- The moving blade of a snap switch: it jumps between two fixed contacts and carries the current.
- Datum: its pivot line, x along the blade, z across it.
- Pivot: V-notches in two 0.5 mm brass cheeks, inner faces at z ±2.1. The notches open toward +x.
- Coil spring: 2.8 mm across, hooked on with 0.45 mm wire about 7 mm from the pivot. It runs back between the cheeks and pulls the blade into the notches with 5.3 to 6.1 N.
- Moving contact: a rivet with a 1.5 mm shank and 3 mm heads on both faces, 9.6 mm from the pivot.
- Swing 2.7° at every press, 800,000 presses. Friction at the pivot delays the snap, so it should be small.
- Room: case walls at z ±3.2 and at x 11.5.
- 0.2 A at 30 V DC. 1,000,000 a year.

The blade is a strut. The spring presses it into the notches and nothing needs to bend, so it can be thin, and a thin edge rubs least in a notch. I use 0.15 mm phosphor bronze, stamped flat, tumbled and silver-plated for the current at the pivot.

It is a fork 6 mm wide, with two 1.3 mm legs that stand in the notches. The 3.4 mm gap between them lets the coil through. Each leg carries half the pull, 3 N at most. It would buckle at π² × 110,000 × 0.00037 / 6.9² = 8 N.

The eye for the hook is 0.9 mm, twice the wire, with 1 mm of metal between it and the gap. Another 1 mm separates it from the 1.6 mm rivet hole. The blade ends 11.2 mm from the pivot, 0.3 mm short of the wall, with its corners cut off.

The model, in CadQuery:

```python
"""Contact leaf."""

import cadquery as cq

CONTACT_X = 6.8
RIVET_HOLE = 1.6
FORK_W = 6
FORK_GAP = 3.4
FORK_R = 0.5
FORK_CHAMFER = 0.6
EYE_D, BRIDGE = 0.9, 1
LEAF_T, LEAF_X, LEAF_L, LEAF_EYE = 0.15, -2.8, 11.2, 6.9


def fork(thickness, length, eye):
    """A flat blade along x, about its pivot: two legs that stand in the notches, and an eye for the snap spring that begins at x = eye."""
    blade = (
        cq.Workplane("XY", origin=(-thickness / 2, 0, 0))
        .box(length + thickness / 2, thickness, FORK_W, centered=(False, True, True))
        .edges("|Y and >X")
        .chamfer(FORK_CHAMFER)
    )
    gap = (
        cq.Workplane("XY")
        .box(2 * (eye - BRIDGE), 2 * thickness, FORK_GAP)
        .edges("|Y")
        .fillet(FORK_R)
    )
    spring_eye = (
        cq.Workplane("XZ")
        .center(eye + EYE_D / 2, 0)
        .circle(EYE_D / 2)
        .extrude(thickness, both=True)
    )
    return blade.cut(gap).cut(spring_eye)


rivet_hole = (
    cq.Workplane("XZ")
    .center(CONTACT_X - LEAF_X, 0)
    .circle(RIVET_HOLE / 2)
    .extrude(LEAF_T, both=True)
)
leaf = fork(LEAF_T, LEAF_L, LEAF_EYE).cut(rivet_hole)

result = leaf
```
